The left flank of a delivery vehicle's chassis needs a cover between its wheels. Datum: the vehicle's middle on the road, x forward, y to the left, z up.

- Neighbouring fenders meet it at x = ±655, with gaps of 2 mm.
- It reaches from a sill at z = 190 up to the deck at 612, which ends at y = 456. Five clips are bonded inside its upper edge, with their screws at x = 0, ±310 and ±620, y = 444.
- Four tabs bonded behind it beside the wheel arches, at x = ±363, z = 280 and x = ±451, z = 491, are screwed to the wheel liners. Four more, behind the edges of the hatch's opening, take the hatch's screws at x = ±293, z = 250 and 430.
- Wheels at x = ±662 need openings of 290 mm radius about z = 228. The cover may reach y = 500.
- A charging socket with a 42 mm barrel sits at x = -280, z = 500.
- A flat hatch, 607 mm wide, closes the space from z = 190 to 461.5, central in x.
- The right flank needs the same outer form without socket and hatch.
- Stones, rain, -15 to +35 °C. 200 a year.

At 200 a year, a mould for a part 1.3 m long would never pay. ABS sheet, vacuum formed to a 3 mm wall, needs only a simple tool, and the right flank's cover comes off the same one. The differences are routed afterwards.

Forming asks for an open shape with soft edges. The flat face at y = 490 turns inward over a shoulder that leans 25 degrees, which stiffens the upper edge and gives the clips a place to bond. Round the wheels the face flares out to 497.

The router cuts the two wheel arches, a 42.5 mm hole for the socket, and the hatch's opening: 610 mm wide, up to z = 463, so the hatch has 1.5 mm at its sides and top. The opening runs out at the lower edge. Between it and each arch 67 mm of skirt remain, and above it 16 mm up to the socket's hole.

CAD program (CadQuery, mm):

```python
"""Left skirt, drawn half a turn about z from the vehicle's datum: here x runs to the rear and y to the right."""

import math
import cadquery as cq

AXLE_X = 662
SKIN = 3
SEAM = 1
SKIRT_Y, SKIRT_EDGE_Y, SKIRT_Z, DECK_Z = 490, 457, 190, 612
SHOULDER_RUN, SHOULDER_SLOPE, SHOULDER_R, SHOULDER_EDGE_R = 52, 25, 100, 18
ARCH_Z, ARCH_R, FLARE_R, FLARE_Y, FENDER_X = 228, 290, 322, 497, 655
SILL_Z = 140
CHARGE_X = -280
CHARGE_Z = 500
CHARGE_D = 42
SERVICE_X = 305
SERVICE_TOP = 463
SERVICE_R = 12
SIGNS = (1, -1)


def bevelled(wall):
    """A side panel's body: its top edge bevelled and blended."""
    slope = math.radians(SHOULDER_SLOPE)
    run = SHOULDER_RUN + wall * (1 - math.sin(slope) - math.cos(slope)) / math.sin(slope)
    y, top = wall - SKIRT_Y, DECK_Z - wall
    low, high = (y, top - run), (y + run * math.tan(slope), top)
    return (
        cq.Workplane("YZ")
        .polyline([(-400, SILL_Z), (y, SILL_Z), low, high, (-400, top)])
        .close()
        .extrude(FENDER_X, both=True)
        .edges(cq.selectors.NearestToPointSelector((0, *high)))
        .fillet(SHOULDER_EDGE_R - wall)
        .edges(cq.selectors.NearestToPointSelector((0, *low)))
        .fillet(SHOULDER_R - wall)
    )


def flare(x, wall):
    """A wheel arch's flare: a disc about y with a conical, blended rim."""
    bend = math.atan2(34, 23)
    rim_r = FLARE_R + 34 - wall
    rim_y = FLARE_Y - 23 - wall * math.tan(bend / 2)
    face_r = FLARE_R - wall * math.tan((math.pi / 2 - bend) / 2)
    face_y = FLARE_Y - wall
    return (
        cq.Workplane("YZ", origin=(x, 0, ARCH_Z))
        .polyline([(-440, 0), (-440, -rim_r), (-rim_y, -rim_r), (-face_y, -face_r), (-face_y, 0)])
        .close()
        .revolve(360, (0, 0), (1, 0))
        .faces("<Y")
        .edges("%CIRCLE")
        .fillet(20 - wall)
    )


def skirt_form(wall):
    form = bevelled(wall)
    for s in SIGNS:
        form = form.union(flare(s * AXLE_X, wall))
    return form


def make_right_skirt():
    slab = (
        cq.Workplane("XY")
        .box(2 * (FENDER_X - SEAM), 520 - SKIRT_EDGE_Y, 700 - SKIRT_Z, centered=(True, False, False))
        .translate((0, -520, SKIRT_Z))
    )
    arches = (
        cq.Workplane("XZ", origin=(0, -420, ARCH_Z))
        .pushPoints([(s * AXLE_X, 0) for s in SIGNS])
        .circle(ARCH_R)
        .extrude(100)
    )
    return skirt_form(0).intersect(slab).cut(skirt_form(SKIN)).cut(arches)


def make_left_skirt():
    # for the charging socket
    socket = (
        cq.Workplane("XZ", origin=(-CHARGE_X, SKIN - SKIRT_Y, CHARGE_Z))
        .circle((CHARGE_D + 0.5) / 2)
        .extrude(SKIN)
    )
    # for the service hatch
    foot = SKIRT_Z - 10
    hatch = (
        cq.Workplane("XZ", origin=(0, SKIN - SKIRT_Y, (foot + SERVICE_TOP) / 2))
        .rect(2 * SERVICE_X, SERVICE_TOP - foot)
        .extrude(SKIN)
        .faces(">Z")
        .edges("|Y")
        .fillet(SERVICE_R)
    )
    return make_right_skirt().cut(socket).cut(hatch)


result = make_left_skirt()
```
